- Job: the soft end of a vacuum gripper. It seals on a jigsaw piece and yields to it. Heights are measured along the axis from the face that touches the work.
- Work: glossy board with a flat patch 13 mm across, sloping up to 5 degrees. Take up 3 mm of height error with under 0.5 N, and leave no marks.
- Tube: 6.35 mm outside, 3.2 mm bore. Its square end sits at 8.5 mm; a pen mark at 20 mm shows where this part's top must stop.
- Strap round the outside: 2.5 mm wide, 1 mm thick, centred at 15 mm, closed to 9.4 mm inside diameter.
- Load: 10 g lifted straight, at 0.2 bar below the room's pressure. Keep an air passage of 2 mm.
- Indoors, with card dust.
- 20 a year; tooling under €50, no heated press.

Three millimetres of give under 0.5 N calls for a bellows in very soft rubber: platinum silicone, Shore 00-50. It is poured at room temperature into a printed mould, which suits the tooling limit.

The rim is 12 mm across, inside the 13 mm patch. Two folds, 2.2 mm deep, lie below the tube's end. The bore follows them, 5.4 mm in the valleys and 8.1 mm in the crests. This leaves thin flanks to bend and thick rings to stay round. I estimate 3.7 mm of stroke at 0.4 N, to be tested.

The core forms the whole 0.6 mm sealing land, so no seam crosses it. On its way out it stretches the necks by half.

The socket is cast at 5.6 mm and grips the 6.35 mm tube by stretching 13%. A waist 9.8 mm across locates the strap; strap and tube together squeeze the wall there from 2.1 to 1.53 mm.

The model, in CadQuery:

```python
"""Cup. One casting of Shore 00-50 platinum silicone, with its rim on z = 0: a bellows under a thick socket.

It is drawn as cast: tube and tie overlap it by as much as they stretch and squeeze it."""

import cadquery as cq

STRAP_W = 2.5
TIE_AT = 15  # middle of the strap, above the rim
CUP_D = 12
CUP_H = 20
LIP_H = 0.4
FOLDS = 2
FIRST_CREST = 3
FOLD_PITCH = 4
FOLD_DEPTH = 2.2
CREST_H = 0.8
CREST_R = 0.5
VALLEY_H = 0.6
VALLEY_R = 0.4
BARREL_TOP = 10
BARREL_R = 15
COLLAR_D = 11.2
COLLAR_R = 0.6
SEAT_D = 9.8  # the waist that the tie draws into the collar is cast in, so that the strap lies flush
SEAT_W = STRAP_W + 0.3
SEAT_FLANK = 0.5
SEAM_W = 0.3
SEAM_PROUD = 0.3  # what the cutters leave of the ragged flash, on both sides
LAND_W = 0.6  # flat sealing land
NECK_D = 5.4  # the bore follows the folds, with a neck in each valley: the wall is 1.1 there and 0.9 on the flanks
NECK_H = 1.6
NECK_R = 0.8
CHAMBER_D = 1.5 * NECK_D  # a chamber in each crest, which stays a stiff ring; the core stretches the necks by half as it strips out
CHAMBER_H = 0.6
CHAMBER_R = 0.4
THROAT_H = 0.9
THROAT_D = 4.5
THROAT_R = 0.4  # lets the core strip out without tearing
SOCKET_DEPTH = 11.5  # the tube ends 1.5 above the upper crest: it backs the barrel and leaves both folds free
SOCKET_D = 5.6  # as cast; it stretches 13% over 1/4 inch tubing or a 1/4 inch barb
LEAD_IN = 0.5  # opens wider than the tube
SHOULDER_H = CUP_H - SOCKET_DEPTH
CRESTS = [FIRST_CREST + k * FOLD_PITCH for k in range(FOLDS)]
VALLEYS = [(low + high) / 2 for low, high in zip([0] + CRESTS, CRESTS)]
CHAMBERS = [(low + high) / 2 for low, high in zip(VALLEYS, VALLEYS[1:] + [SHOULDER_H])]


def corners(radius, low, high):
    """The corners of a half section that lie at that radius, between two heights."""
    return cq.selectors.BoxSelector((radius - 0.01, low - 0.01, -1), (radius + 0.01, high + 0.01, 1))


def band(radius, at, height):
    """The two corners of an upright stretch of a half section."""
    return [(radius, at - height / 2), (radius, at + height / 2)]


rim_r, valley_r, collar_r, seat_r = CUP_D / 2, CUP_D / 2 - FOLD_DEPTH, COLLAR_D / 2, SEAT_D / 2
waist_low, waist_high = TIE_AT - SEAT_W / 2 - SEAT_FLANK, TIE_AT + SEAT_W / 2 + SEAT_FLANK
folds, bore = [], []
for valley, crest, chamber in zip(VALLEYS, CRESTS, CHAMBERS):
    folds += band(valley_r, valley, VALLEY_H) + band(rim_r, crest, CREST_H)
    bore += band(NECK_D / 2, valley, NECK_H) + band(CHAMBER_D / 2, chamber, CHAMBER_H)
folds[-1] = (rim_r, BARREL_TOP)  # the upper crest runs on as the barrel

# flared lip, folds, barrel, waist and collar
outside = (
    cq.Sketch()
    .polygon([(0, 0), (rim_r, 0), (rim_r, LIP_H), *folds,
              (collar_r, waist_low), *band(seat_r, TIE_AT, SEAT_W), (collar_r, waist_high),
              (collar_r, CUP_H), (0, CUP_H), (0, 0)])
    .vertices(corners(valley_r, 0, BARREL_TOP)).fillet(VALLEY_R).reset()
    .vertices(corners(rim_r, VALLEYS[0], CRESTS[-1])).fillet(CREST_R).reset()
    .vertices(corners(rim_r, BARREL_TOP, BARREL_TOP)).fillet(BARREL_R).reset()
    .vertices(corners(collar_r, waist_low, CUP_H)).fillet(COLLAR_R).reset()
)
cup = cq.Workplane("XZ").placeSketch(outside).revolve(360, (0, 0, 0), (0, 1, 0))

# the mould's seam, cut flush on the lip and under the strap
seam_h = CUP_H - COLLAR_R - VALLEYS[0]
seam = (
    cq.Workplane("XZ", origin=(SEAM_PROUD, SEAM_W / 2, 0))
    .placeSketch(outside)
    .extrude(SEAM_W)
    .intersect(cq.Workplane().box(2 * CUP_D, CUP_D, seam_h).translate((0, 0, VALLEYS[0] + seam_h / 2)))
    .cut(cq.Workplane().box(2 * CUP_D, CUP_D, waist_high - waist_low).translate((0, 0, TIE_AT)))
)
cup = cup.union(seam).union(seam.mirror("YZ"))

# mouth, necks and chambers, throat, and the socket with its shoulder
passage = (
    cq.Sketch()
    .polygon([(0, 0), (rim_r - LAND_W, 0), *bore,
              (THROAT_D / 2, SHOULDER_H - THROAT_H), (THROAT_D / 2, SHOULDER_H), (SOCKET_D / 2, SHOULDER_H),
              (SOCKET_D / 2, CUP_H - LEAD_IN), (SOCKET_D / 2 + LEAD_IN, CUP_H), (0, CUP_H), (0, 0)])
    .vertices(corners(NECK_D / 2, 0, SHOULDER_H)).fillet(NECK_R).reset()
    .vertices(corners(CHAMBER_D / 2, 0, SHOULDER_H)).fillet(CHAMBER_R).reset()
    .vertices(corners(THROAT_D / 2, 0, SHOULDER_H)).fillet(THROAT_R).reset()
)
cup = cup.cut(cq.Workplane("XZ").placeSketch(passage).revolve(360, (0, 0, 0), (0, 1, 0)))

result = cup
```
